- Job: on a multi-wire saw, a broken wire whips sideways out of the web. This conductor runs beside the web, and the wire must touch it and so close a low-voltage signal circuit.
- Datum: inner face of the chamber's front wall; lengths run to the rear.
- Front support: an insulating bush with a blind hole of 10.2 mm, from +6 to -29 mm. The bush is pushed in from the chamber and must not work its way out.
- Rear support: an insulating bush, threaded M10 from 616 to 666 mm. It is itself screwed into the rear wall from behind, with a thread M20 x 1.5.
- Behind that bush follow an M10 nut of 8.4 mm, a ring lug of 1.5 mm for the signal lead, and a second such nut.
- Room: the sound wires pass 19 mm from the axis. A roller is taken out sideways with its top 23 mm below the axis.
- Load: a wire pulling sideways with up to 30 N.
- Environment: water-based coolant and abrasive swarf, 20 to 24 °C.
- Quantity: 80 a year.

The wire has to meet bare metal anywhere along the web, so this is one plain round bar, 10 mm across and 718 mm long. Stainless 304 stays bare and conductive in the coolant without a coating. Bright rod already has the right diameter for both bushes, so it is only cut, chamfered 0.5 mm and threaded.

- **Stiffness:** 610 mm lie free between the bushes. With 30 N in the middle the bar bends 30 × 610³ / (48 × 193,000 × 491) = 1.5 mm. The sound wires are 14 mm from its surface.
- **Rear end:** the M10 thread is 79 mm long. It runs through the whole bush, both nuts and the lug, and ends almost 6 mm beyond the last nut. The model draws it as a plain cylinder. The plain rod in front of it does not pass the bush's thread, whose core is 8.5 mm, so the bar can't be pushed in through a bush that is already in the wall. The bush is therefore screwed onto the bar's rear end first, until 24 mm of the bar stand out behind it. The first nut is tightened against the bush and locks the two together. They then go in from behind, and this nut also turns the bush into the wall.
- **Front end:** the tip is plain and reaches 34 mm into the blind hole, about 1 mm short of its floor. If the bush creeps into the chamber, it meets the tip and stops.

The part in build123d (millimetres):

```python
"""Break bar. Its axis is z, toward the rear; the datum, the inner face of the front wall, lies at z = -260."""

from functools import cache
from build123d import *

HEAD_Y = 400
CHAMBER_Y = 260
BREAK_D = 10
BUSH_COLLAR = 6
SHOULDER_R = 1


def corners(xs, ys):
    """A rectangle whose edges are 0 bottom, 1 right, 2 top, 3 left."""
    return [(xs[0], ys[0]), (xs[1], ys[0]), (xs[1], ys[1]), (xs[0], ys[1])]


def broken(profile, edge):
    """The outline of (diameter, z) with its square outer corners chamfered."""
    points, out = [Vector(d / 2, z) for d, z in profile], []
    ring = list(zip(points[-1:] + points, points, points[1:] + points))
    sense = sum(at.cross(after).Z for _, at, after in ring)
    for before, at, after in ring:
        a, b = at - before, after - at
        square = at.X > 0 and a.cross(b).Z * sense > 0 and abs(a.dot(b)) < 1e-9 and min(a.length, b.length) > 3 * edge
        out += [at - a.normalized() * edge, at + b.normalized() * edge] if square else [at]
    return [(2 * v.X, v.Y) for v in out]


def turned(*profile, mode=Mode.ADD, edge=0, shoulders=()):
    """Revolves a closed outline of (diameter, z) about z; the inside corners named as shoulders get a radius."""
    with BuildSketch(Plane.XZ) as section:
        Polygon(*[(d / 2, z) for d, z in (broken(profile, edge) if edge else profile)], align=None)
        for d, z in shoulders:
            fillet(section.vertices().sort_by_distance((d / 2, z))[0], SHOULDER_R)
    revolve(section.sketch, Axis.Z, mode=mode)


BUSH_BORE_L = 35


@cache
def make_break_bar():
    """The rear 79 mm carry a thread M10, drawn plain; the rear bush is screwed onto it before the bar goes into the wall."""
    with BuildPart() as p:
        turned(*corners((0, BREAK_D), (1 - CHAMBER_Y - BUSH_BORE_L + BUSH_COLLAR, HEAD_Y + 30)), edge=0.5)
    return p.part


result = make_break_bar()
```
